A geared motor stands beside the worm shaft that it drives, in the aiming joints of a fire monitor. Two of these gears, one on each shaft, carry the motion across at 1:1.

Requirements, with lengths from the shoulder on either shaft:
1. The shafts are 48 mm apart and 10 mm in diameter.
2. A 3 × 3 × 10 mm round-ended key lies from 1 to 11 mm and stands 1.2 mm out of the shaft.
3. The case's lid is at 14 mm and has to keep the gear in place, since the shaft end stays plain. The worm shaft runs on through the lid, in an 18 mm hole.
4. The case leaves 53 mm across each gear.
5. Torque is 2.4 N m, and 4.3 N m at the motor's current limit, at 83 rpm in both directions.
6. The case is greased and closed, but may gather some damp.
7. Two joints to a machine make 1,200 gears a year.

Equal gears 48 mm apart need a 48 mm pitch diameter. I choose module 1.5 with 32 teeth; the tips are 51 mm across and clear the case by 1 mm all round.

At 4.3 N m the teeth carry 4.3 / 0.024 = 179 N. On a 6 mm face the root stress is about 55 MPa, so plain C45 does without hardening. The gear is turned, hobbed on its reamed bore and broached for the key. Blackening, kept greased, slows rust.

The key needs more length than the teeth do, so a 22 mm hub brings the gear to 13.5 mm. The key's straight 7 mm then bears 860 N on 8.4 mm², or 102 MPa. The same length leaves 0.5 mm to the lid, which keeps the gear on its shaft without a clip or thread. On the worm shaft the hub's end, 21 mm across inside its chamfer, overlaps the lid's 18 mm hole by 1.5 mm all round.

The model, in build123d:

```python
"""Spur gear."""

import math
from build123d import *

BACKLASH = 0.2
GEAR_MODULE = 1.5
GEAR_TEETH = 32
GEAR_FACE = 6
GEAR_L = 13.5
SHAFT_D = 10


def sin(angle):
    return math.sin(math.radians(angle))


def cos(angle):
    return math.cos(math.radians(angle))


def polar(radius, angle):
    return radius * cos(angle), radius * sin(angle)


def profile(*corners):
    """Half section of a round piece. A corner is (diameter, z), with a chamfer or, if negative, a radius as a third figure."""
    with BuildSketch(Plane.XZ) as half:
        Polygon(*[(d / 2, z) for d, z, *_ in corners], align=None)
        for d, z, size in (c for c in corners if len(c) == 3):
            corner = half.vertices().sort_by_distance((d / 2, z, 0))[0]
            chamfer(corner, size) if size > 0 else fillet(corner, -size)
    return half.sketch


def gear_outline(module, teeth, backlash=BACKLASH / 2):
    """Involute teeth of 20 degrees, with a tooth on +X."""
    pitch_r = module * teeth / 2
    pressure = math.radians(20)
    base_r, root_r, tip_r = pitch_r * math.cos(pressure), pitch_r - 1.25 * module, pitch_r + module

    def half_tooth(r):
        roll = math.acos(min(base_r / r, 1))
        return math.degrees(math.pi / 2 / teeth - backlash / 2 / pitch_r + math.tan(pressure) - pressure - math.tan(roll) + roll)

    radii = [root_r + (tip_r - root_r) * k / 5 for k in range(6)]
    with BuildSketch() as outline:
        with BuildLine():
            for middle in (360 / teeth * k for k in range(teeth)):
                rise = [polar(r, middle - half_tooth(r)) for r in radii]
                fall = [polar(r, middle + half_tooth(r)) for r in reversed(radii)]
                Spline(*rise)
                ThreePointArc(rise[-1], polar(tip_r, middle), fall[0])
                Spline(*fall)
                ThreePointArc(fall[-1], polar(root_r, middle + 180 / teeth), polar(root_r, middle + 360 / teeth - half_tooth(root_r)))
        make_face()
    return outline.sketch


GEAR_KEY = (3, 10, 1.8)
GEAR_HUB_D = 22

with BuildPart() as gear:
    extrude(gear_outline(GEAR_MODULE, GEAR_TEETH), GEAR_FACE)
    revolve(profile((0, 0), (GEAR_HUB_D, 0), (GEAR_HUB_D, GEAR_L, 0.5), (0, GEAR_L)), Axis.Z)
    revolve(profile((0, 0), (SHAFT_D + 0.6, 0), (SHAFT_D, 0.3), (SHAFT_D, GEAR_L - 0.3), (SHAFT_D + 0.6, GEAR_L), (0, GEAR_L)), Axis.Z, mode=Mode.SUBTRACT)
    Box(SHAFT_D / 2 + 1.4, GEAR_KEY[0], GEAR_L, align=(Align.MIN, Align.CENTER, Align.MIN), mode=Mode.SUBTRACT)

result = gear.part
```
